The front sprocket of a single-ring bicycle has 38 teeth for 1/2 x 3/32 in chain, with 7.75 mm rollers, and passes on all the pedals' torque, 153 N·m at worst, or 2.0 kN in the chain. It fits on a seat on the aluminium right crank, 39 mm across with sixteen round grooves of 5 mm diameter centred on its edge, and the crank's metal is then staked over it. Chain guards on both sides are held by three pairs of 3.5 mm screws, 60 mm out along radii 120 degrees apart and 6 mm to each side of them; 30,000 are needed a year, and they run in wet grit.

Teeth, seat and holes all lie in one flat outline, so a press can stamp the whole part from sheet. I take 2 mm S355, which enters the chain's 2.4 mm inner width with a little play, and paint it black.

The teeth stand on a pitch circle of 12.7 / sin(180°/38) = 153.8 mm, with roller seats 0.08 mm larger in radius than the rollers.

Inside, sixteen round lobes enter the crank's grooves with 0.05 mm of play. A coat of paint, often 0.05 to 0.1 mm thick, would fill that, so a plug keeps the lobes and the edge between them bare during painting. Each carries 153,000 / 19.5 / 16 = 490 N on about 5 mm², or 100 MPa, which the aluminium bears. Round lobes also have no sharp corners at their tips.

Three oval windows save about 90 g. The arms between them are still 33 mm wide at the narrowest, and they carry the 4 mm holes for the guards' screws.

The part in CadQuery (millimetres):

```python
"""Chainring."""

import math
import cadquery as cq

PITCH = 12.7
ROLLER = 7.75
RING_TEETH = 38
RING_T = 2
SPIGOT_D = 39
SPLINES = 16
SPLINE_D = 5
WINDOW_AT = 46.5
WINDOW = (17.5, 36)
GUARD_SCREW = (60, 6)


def polar(r, angle):
    return r * math.cos(math.radians(angle)), r * math.sin(math.radians(angle))


def turned(x, y, angle):
    return polar(math.hypot(x, y), math.degrees(math.atan2(y, x)) + angle)


def pitch_radius(teeth):
    return PITCH / 2 / math.sin(math.pi / teeth)


def tooth_gaps(plane, teeth):
    """The outline of a sprocket, a roller's seat on +x."""
    r, seat = pitch_radius(teeth), ROLLER / 2 + 0.08
    dx, dy = polar(seat, 112)
    foot, tip = (r + dx, dy), polar(r + 3.2, 180 / teeth - 50 / r)
    outline = plane.moveTo(tip[0], -tip[1])
    for k in range(teeth):
        angle = 360 / teeth * k
        outline = (
            outline.lineTo(*turned(foot[0], -foot[1], angle))
            .threePointArc(turned(r - seat, 0, angle), turned(*foot, angle))
            .lineTo(*turned(*tip, angle))
        )
        if k < teeth - 1:
            outline = outline.lineTo(*turned(tip[0], -tip[1], angle + 360 / teeth))
    return outline.close()


def splined(plane, height, play=0):
    """The chainring's seat."""
    return (
        plane.circle(SPIGOT_D / 2 + play)
        .extrude(height)
        .cut(
            plane.polarArray(SPIGOT_D / 2, 0, 360, SPLINES)
            .circle(SPLINE_D / 2 - play)
            .extrude(height)
        )
    )


base = cq.Workplane("XY", origin=(0, 0, -RING_T / 2))

chainring = tooth_gaps(base, RING_TEETH).extrude(RING_T)
chainring = chainring.cut(splined(base, RING_T, 0.05))
chainring = chainring.cut(
    base.polarArray(WINDOW_AT, 0, 360, 3).ellipse(*WINDOW).extrude(RING_T)
)

screw_r = math.hypot(*GUARD_SCREW)
screw_angle = math.degrees(math.atan2(GUARD_SCREW[1], GUARD_SCREW[0]))
screws = [polar(screw_r, a + s * screw_angle) for a in (60, 180, 300) for s in (1, -1)]
chainring = chainring.cut(base.pushPoints(screws).circle(2).extrude(RING_T))

result = chainring
```
